This part sets a motor's encoder board true to the shaft and receives the encoder's cover. Heights run rearward from the rear cap's flat back; angles from the horizontal.

- Rear cap: 30 mm bore, free to 3 mm depth; a 3.3 mm hole, 2.3 mm deep, 41 mm above the axis; six M3 threads at radius 33.5 mm, every 60° from 0°.
- Shaft: Ø12 mm, turning, through the middle.
- Board: 1.6 mm thick, its underside at 5.5 mm. It slides in from below with a 16.5 mm round-ended slot, by which it is centred, and is screwed down at 0° and 180°.
- Cover: shoulder at 4 mm, spigot Ø83 mm, reaching down to 2.5 mm. Its four screws pass through here at the other threads.
- Up to 95 °C.
- 5,000 a year.

Everything here is about position, so the base is one moulding with no joint between the cap's bore and the board. PBT with 30% glass stands 95 °C and, unlike nylon, hardly swells with moisture.

A pilot of Ø29.88 mm enters the cap's bore by 2.5 mm, and a 3.2 mm peg sets the angle. On the other face a hub of Ø16.4 mm fills the end of the board's slot with 0.05 mm a side. A 19 mm step round it carries the board at 5.5 mm, level with two posts under the board's screws. The hub ends 0.1 mm below the board's top, and its 13.4 mm bore clears the shaft by 0.7 mm.

The floor is 2.5 mm thick and takes the cover's spigot all round. The rim, Ø90 mm outside, stops 0.1 mm short of the cover's shoulder, so the screws press the spigot on the floor and not the shoulder on the rim.

The part in build123d (millimetres):

```python
"""Encoder base. Its face z = 0 lies on the rear cap."""

from math import cos, radians, sin
from build123d import *

RIBS = 6
PILOT_D = 30
BOSS_R = 33.5
LEAD = 0.5  # lead-in chamfers
BASE_D, BASE_H = 90, 4
BASE_T, BASE_PILOT, BASE_HOLE, POST_H, POST_D = 2.5, 2.5, 25, 3, 7.5
PEG_AT = (0, 41)
PEG_D = 3.2
PEG_L = 2
COVER_SPIGOT = 83
RIM_GAP = 0.1  # the cover's spigot bears on the base's floor all round, so its shoulder stays this clear of the rim
BOARD_PILOT, BOARD_SEAT, NECK_HOLE = 16.4, 19, 13.4  # the base's hub, which centres the board
BOARD_T = 1.6
M3_CLEAR = 3.4


def polar(r, angle):
    return r * cos(radians(angle)), r * sin(radians(angle))


def outline(corners, plane=Plane.XY):
    """A face from corners (x, y) or (x, y, radius)."""
    with BuildSketch(plane) as sketch:
        Polygon(*[c[:2] for c in corners], align=None)
        for radius in sorted({c[2] for c in corners if len(c) > 2}):
            spots = [Vector(c[:2]) for c in corners if c[2:] == (radius,)]
            fillet([v for v in sketch.vertices() if any((Vector(v) - s).length < 1e-6 for s in spots)], radius)
    face = sketch.sketch.face()
    return face if face.normal_at().dot(plane.z_dir) > 0 else -face


def section(corners):
    """Half a section (r, z), to revolve about z."""
    return outline(corners, Plane.XZ)


def disc(diameter, z=0.0, at=(0, 0)):
    return Face(Wire.make_circle(diameter / 2, Plane((*at, z))))


BOSSES = [polar(BOSS_R, 360 / RIBS * k) for k in range(RIBS)]

r, pilot, rim, top = BASE_D / 2, PILOT_D / 2 - 0.06, COVER_SPIGOT / 2 + 0.15, BASE_H - RIM_GAP
seat, tip = BASE_T + POST_H, BASE_T + POST_H + BOARD_T - 0.1
with BuildPart() as base:
    revolve(section([(BASE_HOLE / 2, 0), (BASE_HOLE / 2 + 0.1, -BASE_PILOT), (pilot - LEAD, -BASE_PILOT), (pilot, LEAD - BASE_PILOT), (pilot, 0), (r, 0), (r - 0.07, top), (rim + 0.05, top),
                     (rim, BASE_T), (BOARD_SEAT / 2 + 0.05, BASE_T), (BOARD_SEAT / 2, seat), (BOARD_PILOT / 2, seat), (BOARD_PILOT / 2, tip), (NECK_HOLE / 2 + 0.1, tip), (NECK_HOLE / 2, 0)]))
    extrude(disc(PEG_D, 0, PEG_AT), amount=-PEG_L, taper=1)
    for at in BOSSES[::3]:
        extrude(disc(POST_D, BASE_T, at), amount=POST_H, taper=1)
    for at in BOSSES:
        extrude(disc(M3_CLEAR, 0, at), amount=BASE_T + POST_H, taper=-0.6, mode=Mode.SUBTRACT)

result = base.part
```
